- Bearing for a switch shaft where it passes through a box's cover. It also has to clamp three plates together there.
- The steel shaft has a 13.92 mm journal and turns 60° per operation, greased.
- The plates are 3, 1.5 and 3 mm thick, 7.5 in all, with 20.3 mm holes.
- From the outer face of the stack: the handle's underside is 3.2 mm outwards, and the crank's face 25.5 mm inwards. Both turn with the shaft and need their end play limited.
- Inside, keep within 24 mm of the axis; outside, within 28 mm.
- Side loads: up to 355 N from a spring near the crank, and 250 N from the handle.
- Annual need: 2,000.

I turn it from C360 brass bar, which runs well against a steel journal and cuts fast. The bore is 14 mm, 0.08 over the journal.

Length does most of the work. The bush fills the space from handle to crank but for 0.2 mm at each end, so its end faces limit the shaft's play and no thrust washers are needed. That gives 28.3 mm of bore. The 355 N spring load averages 0.9 MPa over it.

To clamp the plates, a 3 mm flange, 27 mm across, sits outside and a thin M20 x 1.5 nut goes on inside. Two flats at 24 mm take a spanner. The 20 mm seat is 7 mm long, 0.5 less than the stack, and a 17.6 mm thread relief follows, so the nut bears on the plates and not on a shoulder. Past the thread, a plain 17.6 mm nose runs on to the crank.

The part in OpenSCAD (millimetres):

```openscad
// Bush. Flange with spanner flats, a seat for the three plates, thread relief, M20 x 1.5 and a plain nose.

$fn = 96;

T = 1.5;  // case sheet
PLATE = 3;  // mechanism plate
DEPTH = 165;  // duct face to cover
SHAFT_D = 14;
BUSH_D = 20;
BUSH_CORE = 17.6;
BUSH_FLANGE = 27;
BUSH_FLATS = 24;
BUSH_THREAD = [10, 19];
CRANK_Y = 141;
BUSH_L = DEPTH + T - CRANK_Y - 0.2;

bore = SHAFT_D / 2;
r = BUSH_D / 2;
core = BUSH_CORE / 2;
near = BUSH_THREAD[0];
far = BUSH_THREAD[1];

module bush() {
    intersection() {
        rotate_extrude()
            polygon([
                [bore, -PLATE], [BUSH_FLANGE / 2, -PLATE], [BUSH_FLANGE / 2, 0], [r, 0],
                [r, near - 3], [core, near - 3], [core, near], [r, near],
                [r, far], [core, far + r - core], [core, BUSH_L], [bore, BUSH_L]
            ]);
        cube([BUSH_FLATS, 2 * BUSH_FLANGE, 2 * BUSH_L + 2], center = true);
    }
}

bush();
```
